Each levelling foot of a motion platform screws into the frame through this part. The frame member is a steel box tube with 4 mm walls, 22 mm high inside, with a 22 mm hole in its lower wall. The foot has an M16 × 1.5 stud, 20 mm long, and is turned with a key from above.

Nothing may stand below the tube, because the foot can be wound in until its pad is close to it. The foot pushes up with up to 5.4 kN, and a floor anchor may pull the frame down through it. The tube is painted afterwards. Six per platform, 180 a year.

A 4 mm tube wall holds fewer than three turns of M16 × 1.5, so the thread needs a longer body. I turn a plain sleeve from S235 bar, which welds to the tube without trouble, then tap it and part it off.

It is 16 mm long, one thread diameter. Flush with the tube's underside, it ends 10 mm below the top wall, so the 20 mm stud can wind fully in. The outside is 21.8 mm, a loose fit in the 22 mm hole.

The lower edge has a 1.5 mm chamfer. It holds the weld, which can then be dressed flush without cutting it away. The weld ring is π × 21.8 × 1.5 = 103 mm², so 5.4 kN gives 52 MPa. A small lead-in at the top helps it into the hole.

At the lower end the chamfer leaves only 1.4 mm of wall outside the thread, so the weld's heat can draw the first turns tight. An M16 × 1.5 tap is run through again after welding, and the thread is plugged while the tube is painted.

The part in FreeCAD (millimetres):

```python
"""Foot bush."""

import FreeCAD as App
import Part
from FreeCAD import Vector

LEAD_IN = 0.5
LEVEL_THREAD = 16
LEVEL_BUSH_D = 22
LEVEL_BUSH_L = 16
WELD_GAP = 0.2
WELD_CHAMFER = 1.5


def rim(shape, z):
    """The circular edges at height z."""
    return [e for e in shape.Edges if isinstance(e.Curve, Part.Circle) and abs(e.CenterOfMass.z - z) < 1e-4]


def spigot(d, length):
    """A pilot from z = 0 up, with a lead-in."""
    pilot = Part.makeCylinder(d / 2, length)
    return pilot.makeChamfer(LEAD_IN, rim(pilot, length))


def make_foot_bush():
    """Welded into the frame tube from below and dressed flush, with z = 0 at the tube's underside; M16 x 1.5 for the levelling foot."""
    bush = spigot(LEVEL_BUSH_D - WELD_GAP, LEVEL_BUSH_L)
    bush = bush.makeChamfer(WELD_CHAMFER, rim(bush, 0))
    hole = Part.makeCylinder(LEVEL_THREAD / 2, LEVEL_BUSH_L + 2, Vector(0, 0, -1))
    return bush.cut(hole)


result = make_foot_bush()
Part.show(result)
```
